When the belt on our test rig has been tightened, the upright cheek of the moving unit must be clamped down to its sloping base. Design the piece that does it.

Measure up the slope from the base's front edge, and outward from the cheek's inner face. The cheek has M5 threads at 22 and 61 mm, 6 mm above the base. The base has M5 threads at 48 and 74 mm, 11 mm out from the cheek when the unit is at mid-travel. The unit moves 4 mm either way, and the clamp must work anywhere in that range.

The base is 84 mm long here, and a cut-out in it begins 31 mm from the cheek. The clamping screws must be reached from above. A jack screw and a plate joint take the belt's pull; this piece only holds the foot down and steady. Dry indoor use; one a year.

The cheek moves and the base's threads do not, so the piece travels with the cheek and has slots over the base screws. The two slots are 5.5 mm wide and give 4 mm of movement either way. The clamping screws go in from above, with washers that bridge the slots.

Two 5.5 mm holes run crosswise for the screws into the cheek. They are at mid-height of a 12 mm block, which leaves 3.25 mm of metal above and below. Along the slope they alternate with the slots, so no hole cuts into another.

The block is 22 mm wide. A slot is 13.5 mm long overall, so 4.25 mm remains at each end. Its length of 68 mm takes in all four screws.

It is milled from 6061-T6 and anodised. The outline and slots are cut from one side, and only the cross holes need a second set-up.

The part in CadQuery (millimetres):

```python
"""Cheek shoe. Clamps the left cheek to the base from above, anywhere in its take-up.

y runs up the slope, with the base's front edge at y = 200 when the shoe is in place; the cheek's inner face is x = -11, and the base's top is z = 0.
"""

import cadquery as cq

CLEAR = {2: 2.4, 2.5: 2.9, 3: 3.4, 4: 4.5, 5: 5.5}
TAKE_UP = 4  # the left unit shifts so far either way
SHOE_W, SHOE_H, SHOE_VS, SHOE_SLOT_VS, SHOE_SCREW_VS = 22, 12, (214, 282), (248, 274), (222, 261)  # it slides on the base with the left cheek

shoe = (
    cq.Workplane("XY", origin=(0, SHOE_VS[0], 0))
    .box(SHOE_W, SHOE_VS[1] - SHOE_VS[0], SHOE_H, centered=(True, False, False))
    .edges("|Z")
    .fillet(1)
    .faces(">Z")
    .workplane(origin=(0, 0, SHOE_H))
    .pushPoints([(0, v) for v in SHOE_SLOT_VS])
    .slot2D(2 * TAKE_UP + CLEAR[5], CLEAR[5])
    .cutThruAll()
    .faces(">X")
    .workplane(origin=(SHOE_W / 2, 0, SHOE_H / 2))
    .pushPoints([(v, 0) for v in SHOE_SCREW_VS])
    .hole(CLEAR[5])
)

result = shoe
```
